The blower of a robot vacuum blows out sideways through a rectangular mouth, towards slits in the outer panel. Put something over that mouth that catches stray fluff and takes the edge off the noise.

Measured from the mouth's centre: the opening is 18.8 × 12 mm, with a flat rim 1.5 mm wide round it. The curved panel is 11.3 mm away at the nearer edge. The air must still spread sideways to slits along 44 mm of that panel. It has already passed a fine filter, so little dust arrives. The blower makes 3,000 Pa at most and any resistance here costs suction. It isn't serviced. One per robot, 50,000 a year.

Since the air is already clean, low resistance counts for more than fineness: a block of open-cell foam does the job and also damps sound.

It is 22 × 15 mm, which covers the opening and the full rim, so it can be bonded there without a frame and no glue gets into the air's way. The corners have a radius of 1.5 mm.

The thickness is 6 mm. That leaves 5.3 mm to the panel at the nearer edge, so the air can leave the foam and spread to all the slits; a pad filling the whole 11.3 mm would force it through the foam sideways. How much suction the pad costs has to be measured.

The pad is a plain rectangle cut from the roll with a steel-rule die, with hardly any waste between neighbours.

The part in build123d (millimetres):

```python
"""Exhaust filter."""

import math
from contextlib import contextmanager
from build123d import *

DRAFT = 1.0
FAN_Z = 35
FAN_TOP = 50
SNOUT_W = 22


@contextmanager
def extruded(start, end, draft=DRAFT, mode=Mode.ADD, plane=Plane.XY):
    """Opens a sketch at start and extrudes it to end. It narrows on the way by draft, or widens if that is negative."""
    base = plane.offset(start)
    with BuildSketch(base) as sketch:
        yield sketch
    way = base.z_dir * math.copysign(1, end - start)
    solids = extrude([base * face for face in sketch.sketch_local.faces()], amount=abs(end - start), dir=way, mode=Mode.PRIVATE).solids()
    if draft:
        flanks = [[face for face in solid.faces() if abs(face.normal_at().dot(way)) < 0.5] for solid in solids]
        solids = [solid.draft(faces, Plane(base.origin, z_dir=way), draft) for solid, faces in zip(solids, flanks)]
    add(solids, mode=mode)


with BuildPart() as pad:
    with extruded(0, 6, 0):
        RectangleRounded(SNOUT_W, FAN_TOP - FAN_Z, 1.5)

result = pad.part
```
